A robot arm's link bolts to this piece, which also keeps a 16 mm cable bundle off the joint's fast rotor; distances run back from the link's face. The output gear ring, 60 outside and 47 bore, starts at 5.5 and has, on a 54 circle, eight M3 threads 15° either side of the quarter points for the link's own screws, and four M2.5 threads at 45°. Behind it come the rotor (bore 21, from 7.2 to 67.9, 3,430 rpm), an encoder hub of 20.02 bore that must stop at 68.9, and a 20 mm bearing from 83 to 87 that has to slide off by hand; the peak torque is 66 N m, and 1,200 are needed a year.

The link's screws must clamp straight through to the gear ring, and the cables need a slow wall inside the rotor. One piece of 6061 does both, with no joint between flange and tube.

The bore is 18, and the tube's 1 mm wall brings it to 20, which leaves 0.5 to the rotor all round. So thin a tube is hard to bore afterwards, so the bore is drilled and reamed while the bar is solid. Tube and pilot are then turned on a centre.

- A 20.6 collar ends at 68.9 and stops the encoder hub. It still passes the 21 bore. A small groove behind it clears the hub's corner.
- From there the tube is 19.98, so hub and bearing slide on.
- A 46.98 pilot, 1.2 long, centres the flange in the ring.
- Its own four M2.5 screws sit in notches 2.5 deep, below the link's face, with 3 mm of metal beneath.

The piece is anodised.

The model, in build123d:

```python
"""Output flange."""

from math import cos, radians, sin
from build123d import *

EDGE = 0.3
PILOT_PLAY = 0.02
SCREW_HOLE = 2.7
QUARTERS = (0, 90, 180, 270)
BORE_D = 18
FLANGE_D, FLANGE_T, BORE_CHAMFER = 60, 5.5, 1
FLANGE_PCD = 54
LINK_HOLE = 3.4
HOLE_CHAMFER = 0.4
LINK_ANGLES = [q + a for q in QUARTERS for a in (-15, 15)]
NOTCH_ANGLES = [q + 45 for q in QUARTERS]
NOTCH_W, NOTCH_DEPTH, NOTCH_R, FLANGE_SINK = 6.5, 2.5, 1, 4.7
OUTPUT_PILOT, FLANGE_PILOT_L = 47, 1.2  # in the output gear ring's bore
TUBE_D, TUBE_L = 20, 88.5
TUBE_OUTSIDE = TUBE_D - PILOT_PLAY  # slides in its bearing, which comes off by hand
TUBE_COLLAR_D, TUBE_COLLAR_L, TUBE_RAMP_L = 20.6, 0.5, 1  # the encoder hub stops on this collar, behind the rotor's end
TUBE_GROOVE_D, TUBE_GROOVE_W = 19.8, 0.5  # clears the collar's corner for the hub
SHAFT_END = 67.9
HUB_GAP = 0.5
OUTPUT_HUB_AT = SHAFT_END + HUB_GAP + TUBE_COLLAR_L


def polar(r, angle):
    return r * cos(radians(angle)), r * sin(radians(angle))


def around(pcd, angles, z, front=False):
    """Places on a hole circle, facing the rear or the front."""
    return [Pos(*polar(pcd / 2, a), z) * Rot(180 * front, 0, 0) for a in angles]


def corners(profile):
    """A turned profile's corners (diameter, z) or (diameter, z, chamfer) as points (radius, z)."""
    points = [Vector(c[0] / 2, c[1]) for c in profile]
    out = []
    for k, (corner, point) in enumerate(zip(profile, points)):
        sides = (points[k - 1], points[(k + 1) % len(points)])
        out += [point + (side - point).normalized() * corner[2] for side in sides] if len(corner) > 2 else [point]
    return [(p.X, p.Y) for p in out]


def half_section(profile):
    with BuildSketch(Plane.XZ) as section:
        with BuildLine():
            Polyline(*corners(profile), close=True)
        make_face()
    return section.sketch


def annulus(bore, outside, z=0):
    with BuildSketch(Plane.XY.offset(z)) as ring:
        Circle(outside / 2)
        Circle(bore / 2, mode=Mode.SUBTRACT)
    return ring.sketch


def flange_profile(relieved=True):
    pilot, back, collar = OUTPUT_PILOT - PILOT_PLAY, FLANGE_T + FLANGE_PILOT_L, OUTPUT_HUB_AT - TUBE_COLLAR_L
    tube = [(TUBE_D, back), (TUBE_D, collar - TUBE_RAMP_L), (TUBE_COLLAR_D, collar)] if relieved else [(TUBE_COLLAR_D, back)]
    return [(BORE_D, 0, BORE_CHAMFER), (FLANGE_D, 0, HOLE_CHAMFER), (FLANGE_D, FLANGE_T, 0.2), (pilot, FLANGE_T), (pilot, back, EDGE),
            *tube, (TUBE_COLLAR_D, OUTPUT_HUB_AT), (TUBE_OUTSIDE, OUTPUT_HUB_AT), (TUBE_OUTSIDE, TUBE_L, 0.4), (BORE_D, TUBE_L, EDGE)]


def flange_face():
    """The flange's face: a disc with four notches, rounded where they open into the rim."""
    with BuildSketch() as face:
        Circle(FLANGE_D / 2)
        with PolarLocations(FLANGE_PCD / 2, len(NOTCH_ANGLES), NOTCH_ANGLES[0]):
            SlotCenterPoint((NOTCH_W / 2, 0), (0, 0), NOTCH_W, mode=Mode.SUBTRACT)
        fillet([v for v in face.vertices() if Vector(v).length > FLANGE_D / 2 - 0.01 and abs(v.Y) > 1], NOTCH_R)
    return face.sketch


with BuildPart() as head:
    extrude(flange_face(), NOTCH_DEPTH)
    chamfer(head.edges().group_by(Axis.Z)[0], HOLE_CHAMFER)
    extrude(annulus(BORE_D, FLANGE_D, NOTCH_DEPTH), TUBE_L)
with BuildPart() as flange:
    revolve(half_section(flange_profile()), Axis.Z)
    add(head.part, mode=Mode.INTERSECT)
    extrude(annulus(TUBE_GROOVE_D, FLANGE_D, OUTPUT_HUB_AT), TUBE_GROOVE_W, mode=Mode.SUBTRACT)
    with Locations(around(FLANGE_PCD, LINK_ANGLES, 0, front=True)):
        CounterSinkHole(LINK_HOLE / 2, LINK_HOLE / 2 + HOLE_CHAMFER, FLANGE_T, 90)
    with Locations(around(FLANGE_PCD, NOTCH_ANGLES, NOTCH_DEPTH, front=True)):
        CounterSinkHole(SCREW_HOLE / 2, FLANGE_SINK / 2, FLANGE_T, 90)

result = flange.part
```
